In a hand-wound trailer jack, this nut travels along a turning screw and pushes a tubular leg out of its housing.
- Screw: Tr22 × 3, right hand. Its lower 5 mm is plain, 20 mm in diameter, and ends at a stop head 28 mm across.
- Wound in, the nut's top meets a flat washer; wound out, its lower end meets the stop head, 392 mm further down. Travel must be at least 355.6 mm (14 in).
- Leg: 50.8 mm outside, 2 mm wall, with a V groove along it, 5.2 mm deep and 3.2 mm wide at the floor, flanks at 60°. Inside, the groove comes to 18.2 mm from the axis.
- Housing bore 51.75 mm, with a fixed key that runs in the leg's groove. The nut must pass it.
- Load: 13.3 kN down on to the leg's end, and 31 N m. The leg also hangs from the nut.
- Greased; 100,000 a year.

The shape steps down in three levels, flange, spigot and hub, so it can be pressed from powder and sintered. The ring groove, bore and thread are cut afterwards.

The flange, 5 mm thick and 50.5 mm across, bears on the leg's end. Flange and spigot are both notched like the leg: the flange passes the key, and the spigot, with 0.25 mm of play, can't turn in the leg. A ring groove, 7 mm wide and 2 mm deep, takes dimples staked in the leg's wall, which then hangs from it.

The 32 mm hub clears the leg's groove inside. Total length is 36 mm, which leaves 356 mm of travel. About 29.5 mm is threaded: 13,300 / (π × 20.5 × 1.5 × 9.8) = 14 MPa on the flanks. A recess, 23 mm across and 6 mm deep, goes over the screw's plain end, so the nut lands squarely on the stop head.

The part in CadQuery (millimetres):

```python
"""Lift nut."""

from math import radians, tan
import cadquery as cq

LEG_D = 50.8  # 2 in, for standard feet and castors
LEG_WALL = 2
GROOVE_DEPTH, GROOVE_W, GROOVE_ANGLE, GROOVE_R = 5.2, 3.2, 60, 2  # V groove for the key
THREAD_D = 22
NUT_L, SPIGOT_L, HUB_D, NUT_PLAY, NUT_EDGE = 36, 15, 32, 0.25, 1
RECESS_D, RECESS_L = 23, 6  # the nut's lower end goes over the thread's run-out
FLANGE_T, FLANGE_INSET = 5, 0.15  # bears on the leg's end and has its groove, so it passes the key when the crank is off
STAKE_W, STAKE_DEPTH = 7, 2  # the nut's ring groove
SPIGOT_D = LEG_D - 2 * (LEG_WALL + NUT_PLAY)


def ring(outside, bore, thickness):
    return cq.Workplane("XY").circle(outside / 2).circle(bore / 2).extrude(thickness)


def leg_outline(inset, length):
    """The leg's section with its groove toward +y, inset from the outer skin and extruded down."""
    floor = LEG_D / 2 - GROOVE_DEPTH - inset
    half_floor = GROOVE_W / 2 + inset * tan(radians(GROOVE_ANGLE / 2))
    half_mouth = half_floor + (LEG_D / 2 - floor) / tan(radians(GROOVE_ANGLE))
    bottom = [(-half_floor, floor), (half_floor, floor)]
    mouth = [(half_mouth, LEG_D / 2), (-half_mouth, LEG_D / 2)]
    groove = cq.Workplane("XY").polyline([*bottom, *mouth]).close().extrude(-length)
    return (
        cq.Workplane("XY")
        .circle(LEG_D / 2 - inset)
        .extrude(-length)
        .cut(groove)
        .edges("|Z")
        .edges(">>Y[-2]")  # the groove's bottom
        .fillet(GROOVE_R + inset)
        .edges("|Z")
        .edges(">>Y")  # the groove's mouth
        .fillet(GROOVE_R + LEG_WALL - inset)
    )


def nut_blank(bore):
    """The lift nut before its ring groove: flange and spigot, both notched for the leg's groove, and hub."""
    flange = leg_outline(FLANGE_INSET, FLANGE_T)
    spigot = leg_outline(LEG_WALL + NUT_PLAY, FLANGE_T + SPIGOT_L)
    hub = cq.Workplane("XY").circle(HUB_D / 2).extrude(-NUT_L)
    return (
        flange.union(spigot)
        .union(hub)
        .edges()
        .filter(lambda edge: edge.IsClosed())
        .edges(">Z")  # where the hub meets the spigot
        .fillet(NUT_EDGE)
        .faces(">Z")
        .workplane(origin=(0, 0, 0))
        .hole(bore)
    )


stake_groove = ring(LEG_D, SPIGOT_D - 2 * STAKE_DEPTH, STAKE_W).translate(
    (0, 0, -FLANGE_T - (SPIGOT_L + STAKE_W) / 2)
)
recess = cq.Workplane("XY", origin=(0, 0, -NUT_L)).circle(RECESS_D / 2).extrude(RECESS_L)

result = (
    nut_blank(THREAD_D)
    .faces(">Z")
    .workplane(origin=(0, 0, 0))
    .cskHole(THREAD_D, RECESS_D, 90)
    .cut(stake_groove)
    .cut(recess)
)
```
